The base of a bench robot is a box frame that is too short from front to back to stand safely. A foot bar is to be added along its front and another along its back: four bars a year.

Datum: the middle of the bar's inner side, which bears on the frame.
- The frame has an upright, 20 mm wide, 80 mm to each side. Each is drilled through for M5 at the datum's height, and the M5 thread lies behind it, 20 mm further in and 14 mm deep.
- The front panel stands on the bar. It has a tongue 120 mm long, 5.8 mm wide and 3 mm deep, centred 10 mm outward of the datum.
- Rubber feet, 16 mm across, are glued underneath, 80 mm to each side and 10 mm outward.
- The bar is 20 mm high, and no screw head may stand out.
- If the robot is tipped, one bar carries all its 3.5 kg.

The panel's tongue wants a groove along the top, and the frame wants a straight bar 20 mm high. Aluminium profile of 20 × 20 mm with a 6.2 mm slot in each side gives both from stock. I saw it to 180 mm, so it ends flush with the uprights.

Two holes of 5.5 mm cross it, 80 mm from the middle. An M5 head is 9.5 mm wide, too wide for the slot, so on the slot's lips it would stand out. I therefore counterbore 10 mm wide down to the slot's floor, 6.1 mm deep. The head bears on the core there and lies below the surface. An M5 × 45 screw then passes 13.9 mm of bar and 20 mm of upright, and has 11 mm left for the thread.

Tipped onto one bar, each foot carries about 17 N, 10 mm out from the joint. That is 0.17 N m, which one M5 screw holds easily.

The part in build123d (millimetres):

```python
"""Sill: the foot bar. The origin is its centre, z runs along it and +y points outward; the datum is at y = -10."""

from build123d import *

CLEAR = {2: 2.4, 2.9: 3.4, 3: 3.4, 5: 5.5}
PROFILE = 20
RAIL = 140
SLOT, SLOT_LIP, SLOT_FLOOR, CORE_D, TAP_DEEP = 6.2, 1.8, 6.1, 4.2, 14  # 20 x 20 profile, slot 6
HALF = RAIL / 2 + PROFILE
MID = HALF - PROFILE / 2
SPOT_D = 10


def rod(start, end, d):
    start, end = Vector(start), Vector(end)
    return Solid.make_cylinder(d / 2, (end - start).length, Plane(start, z_dir=end - start))


def cut(shapes):
    add(shapes, mode=Mode.SUBTRACT)


def profile_outline():
    """The 20 x 20 profile with four T-slots."""
    face, lip, floor = PROFILE / 2, PROFILE / 2 - SLOT_LIP, PROFILE / 2 - SLOT_FLOOR
    half = [(face, face - 0.8), (face, SLOT / 2), (lip, SLOT / 2), (lip, 5.5), (lip - 1.6, 5.5), (floor, 2.8)]
    side = [(u, -v) for u, v in half] + half[::-1]
    return [(c * u - s * v, s * u + c * v) for c, s in ((1, 0), (0, 1), (-1, 0), (0, -1)) for u, v in side]


length = 2 * HALF
tapped = ()
crossed = (MID, -MID)
sunk = True

with BuildPart() as bar:
    with BuildSketch():
        Polygon(*profile_outline(), align=None)
        Circle(CORE_D / 2, mode=Mode.SUBTRACT)
    extrude(amount=length / 2, both=True)
    for end in tapped:
        cut(rod((0, 0, end * length / 2), (0, 0, end * (length / 2 - TAP_DEEP)), 5))
    for z in crossed:
        cut(rod((0, -PROFILE, z), (0, PROFILE, z), CLEAR[5]))
        if sunk:
            cut(rod((0, PROFILE / 2, z), (0, PROFILE / 2 - SLOT_FLOOR, z), SPOT_D))

result = bar.part
```
